A pawl that winds up a circuit breaker's closing springs swings on a 10 mm stud, and this spring must keep its nose turned in with about 18 N mm at rest, yet let it lift by 25 degrees once in each of 10,000 charges. The spring has 3.1 mm along the stud, between the pawl's face and a retaining clip. It can react on a 4 mm pin in the wheel that carries the stud, 31.2 mm from the stud's axis, and take hold of the pawl in a 2.5 mm hole 16.3 mm from that axis, 171 degrees round from the pin; 1,500 are needed a year.

A torsion spring round the stud fits, because it needs almost no length. With 0.8 mm wire and a little over two turns at 0.9 mm pitch, the coil is 2.6 mm long, and 2.8 when wound tightest, in the 3.1 mm available. Its mean diameter of 12.4 mm leaves 0.8 mm all round the stud, and still 0.4 with the pawl lifted, so it doesn't grip the stud as it winds tighter. Pin and pawl push the two legs much the same way, though, so the coil lies against one side of the stud, with about 1.7 N at rest and twice that with the pawl lifted, and rubs lightly there.

One leg is 34 mm long and lies on the wheel's pin, with 4 mm to spare at its tip. The other is 14 mm long and ends in a hook that turns 4 mm deep into the pawl's hole, so it can't slip off.

Legs included, about 2.45 turns of wire are active, which gives 0.76 N mm per degree. Wound 24 degrees when fitted, the spring gives 18 N mm. Lifting the pawl doubles that to 37 N mm, and 32 x 37 / (3.14 x 0.8³) is about 740 MPa, moderate for spring wire this thin. It is bent from spring steel wire and blackened.

The model shows the spring as bent, not as fitted. From the pin round to the pawl's hole the coil would turn through 765 degrees, and a spring bent to that shape would not press on the pawl at rest. So it is bent with 29 degrees less, 736: 24 to wind it, and about 5 that are lost as the coil settles on the stud and the hook in its hole. With its long leg on the pin, the free spring's hook stands that much short of the hole, and is wound on to it when the spring is fitted.

The model, in build123d:

```python
"""Pawl spring, drawn as bent, not as fitted. The stud's axis is x, and x = 0 is the middle of the pawl's thickness; one leg lies on a pin of the drive wheel, the other is wound 29 degrees further to hook into the pawl's tail."""

from math import cos, radians, sin
from build123d import *

def polar(centre, radius, angle):
    return centre[0] + radius * cos(radians(angle)), centre[1] + radius * sin(radians(angle))


O = (0, 0)
RIGHT = (1, 0, 0)
PLAY = 0.2  # end play between neighbours on a pin
PAWL_T = 8
PAWL_WIRE, PAWL_COIL_R, PAWL_COIL_PITCH, PAWL_COIL_TURN, PAWL_LEG_ANGLE = 0.8, 6.2, 0.9, 736, 125  # the pawl's torsion spring; 765 of coil would reach the pawl's hole without pressing on it
PAWL_LEGS, PAWL_HOOK_R, PAWL_HOOK_L = (34, 14), 1.6, 3
PAWL_COIL_H = PAWL_COIL_PITCH * PAWL_COIL_TURN / 360
PAWL_COIL_X = -PAWL_T / 2 - PLAY - PAWL_WIRE / 2 - PAWL_COIL_H
PAWL_COIL_ENDS = [polar(O, PAWL_COIL_R, PAWL_LEG_ANGLE - 90 - a) for a in (0, PAWL_COIL_TURN)]
PAWL_HOOK_ANGLE = PAWL_LEG_ANGLE + 180 - PAWL_COIL_TURN
PAWL_HOOK = polar(PAWL_COIL_ENDS[1], PAWL_LEGS[1] + PAWL_HOOK_R, PAWL_HOOK_ANGLE)

(first, last), top = PAWL_COIL_ENDS, PAWL_COIL_X + PAWL_COIL_H
coil = [(PAWL_COIL_X + PAWL_COIL_PITCH * a / 360, *polar(O, PAWL_COIL_R, PAWL_LEG_ANGLE - 90 - a)) for a in (PAWL_COIL_TURN * k / 18 for k in range(19))]
start, way = (PAWL_COIL_X, *polar(first, PAWL_LEGS[0], PAWL_LEG_ANGLE)), (0, *polar(O, -1, PAWL_LEG_ANGLE))
with BuildPart() as part:
    with BuildLine():
        wire = Line(start, coil[0])
        for point in coil[1:]:
            wire = TangentArc(wire @ 1, point, tangent=wire % 1)
        FilletPolyline((top, *last), (top, *PAWL_HOOK), (top + PAWL_HOOK_R + PAWL_HOOK_L, *PAWL_HOOK), radius=PAWL_HOOK_R)
    with BuildSketch(Plane(start, RIGHT, way)):
        Circle(PAWL_WIRE / 2)
    sweep()

result = part.part
```
